A relay shows its coil voltage with a leaded LED and a series resistor. There is no circuit board; this part holds both above the magnet.

Datum, seen from the rear: the top faces of two rails on the coil's bobbin, the centreline, and the line through the rails' pegs.

- Pegs: 1 mm across, 1.7 mm long, at ±7.5 mm.
- LED: 3 mm, 5.2 mm tall, with a 3.8 mm flange and 0.5 mm legs 2.54 mm apart. It belongs under a window centred 6.85 mm right and 2.45 mm in front of the pegs. The roof's underside is 7.8 mm up.
- Resistor: 2.3 mm across, 6.3 mm long, lying crosswise on the left. Its outer wire turns down 8.9 mm from centre.
- One LED leg goes down to a coil pin; the other is linked to the resistor.
- Yoke: bare iron 0.2 mm below the datum, ±6.5 mm wide. No leg may touch it.
- Room: ±9.2 mm sideways, 1.2 mm behind the pegs, 4.2 mm in front.
- Both components go in from above, without glue.
- Flame class V-0. Yearly need: 2,000,000.

Both components need a firm place and their bare legs must stay off the iron, so one moulded plate bridges the yoke from rail to rail. It is V-0 polyamide, which is tough enough for a snap fit.

The plate is 0.9 mm thick. That leaves nearly 0.8 mm of each peg above it, enough to stake into a head.

The LED's seat is 2.2 mm above the rails, so the dome ends 7.8 − 2.2 − 5.2 = 0.4 mm below the roof. One leg is pressed through a 0.44 mm hole, which grips its 0.5 mm wire and holds the lamp. This hole is 8.1 mm from centre, outside the yoke. The other leg bends inward through a slot above the plate, which separates it from the iron.

The resistor snaps into a fork with a 1.95 mm mouth. Its 2.3 mm body spreads each arm by less than 0.2 mm, and a funnel above guides it in.

The fork's mouth is narrower than its bore, so the mould needs a slide there, from the left.

CAD program (build123d, mm):

```python
"""LED holder. Z points down, toward the magnet, and Y to the rear; the rails' top faces are at z = 13.8, the pegs' line at y = 11."""

from build123d import *

PLAY = 0.1
SIDES = (-1, 1)
GRIP = 0.06
RAIL_X = 7.5
RAIL_W = 1.6
RAIL_Y = 11
RAIL_PEG = 1
HOLDER_Y, HOLDER_Z = (8.3, 12.1), (12.9, 13.8)
LED_X = 6.8
LED_Y = 8.5
LED_Z = 11.6
LED_PITCH = 2.54
RESISTOR_X = -4.8
RESISTOR_Y = 10.2
RESISTOR_Z = 11.3
RESISTOR_D = 2.3
FORK_W, FORK_H, FORK_MOUTH = 2.8, 1.7, 1.95
LEAD_D = 0.5
LINK_X = 3.8
CUT = Mode.SUBTRACT


def about(middle, size):
    return middle - size / 2, middle + size / 2


def slab(xs, ys, zs, r=0, taper=0, mode=Mode.ADD):
    """A rectangle with corners r, extruded from the first height to the second."""
    plane = Plane((sum(xs) / 2, sum(ys) / 2, zs[0]), (1, 0, 0), (0, 0, zs[1] - zs[0]))
    with BuildPart() as block:
        with BuildSketch(plane):
            Rectangle(abs(xs[1] - xs[0]), abs(ys[1] - ys[0]))
        extrude(amount=abs(zs[1] - zs[0]))
        if taper:
            draft(block.faces().sort_by(Axis.Z)[1:-1], plane, taper)
        if r:
            fillet(block.edges().group_by(Axis.Z)[1], r)
    add(block.part, mode=mode)


def prism(axis, points, span, mode=Mode.ADD, r=0):
    """An outline of (y, z) extruded along X, or of (x, z) along Y, with corners r."""
    plane = Plane.YZ.offset(span[0]) if axis == "X" else Plane.XZ.offset(-span[0])
    with BuildSketch(plane) as outline:
        Polygon(*points, align=None)
        if r:
            fillet(outline.vertices(), r)
    return extrude(outline.sketch, span[1] - span[0], dir=(axis == "X", axis == "Y", 0), mode=mode)


def rods(axis, centres, d, span, mode=Mode.ADD):
    """Round pins or holes along an axis; the centres are given in the two other coordinates."""
    plane = {"X": Plane.YZ.offset(span[0]), "Y": Plane.XZ.offset(-span[0]), "Z": Plane.XY.offset(span[0])}[axis]
    with BuildSketch(plane) as circles:
        with Locations(*centres):
            Circle(d / 2)
    return extrude(circles.sketch, span[1] - span[0], dir=[axis == a for a in "XYZ"], mode=mode)


def both_sides(half):
    """A symmetric outline from its right half."""
    return half + [(-u, v) for u, v in reversed(half)]


(top, bottom), mouth, fork = HOLDER_Z, RESISTOR_Z - FORK_H, about(RESISTOR_X, FORK_W)
with BuildPart() as holder:
    slab(about(0, 2 * RAIL_X + RAIL_W + 0.4), HOLDER_Y, HOLDER_Z, 0.3)
    prism("X", [(RESISTOR_Y + y, z) for y, z in both_sides([(RESISTOR_D / 2 + 0.75, top), (RESISTOR_D / 2 + 0.6, mouth)])], fork)  # the resistor snaps into this fork
    rods("X", [(RESISTOR_Y, RESISTOR_Z)], RESISTOR_D, fork, CUT)
    funnel = both_sides([(RESISTOR_D / 2, mouth), (FORK_MOUTH / 2, mouth + 0.6), (FORK_MOUTH / 2, RESISTOR_Z)])
    prism("X", [(RESISTOR_Y + y, z) for y, z in funnel], fork, CUT)
    slab(about(LED_X, 4.4), about(LED_Y, 2.4), (LED_Z, bottom), 0.3)  # the LED's seat: a slot for one leg, a tight hole for the other
    slab((LINK_X, LED_X), about(LED_Y, 1), (LED_Z, top), mode=CUT)
    rods("Z", [(LED_X + LED_PITCH / 2, LED_Y)], LEAD_D - GRIP, (LED_Z, bottom), CUT)
    rods("Z", [(s * RAIL_X, RAIL_Y) for s in SIDES], RAIL_PEG + PLAY, HOLDER_Z, CUT)

result = holder.part
```
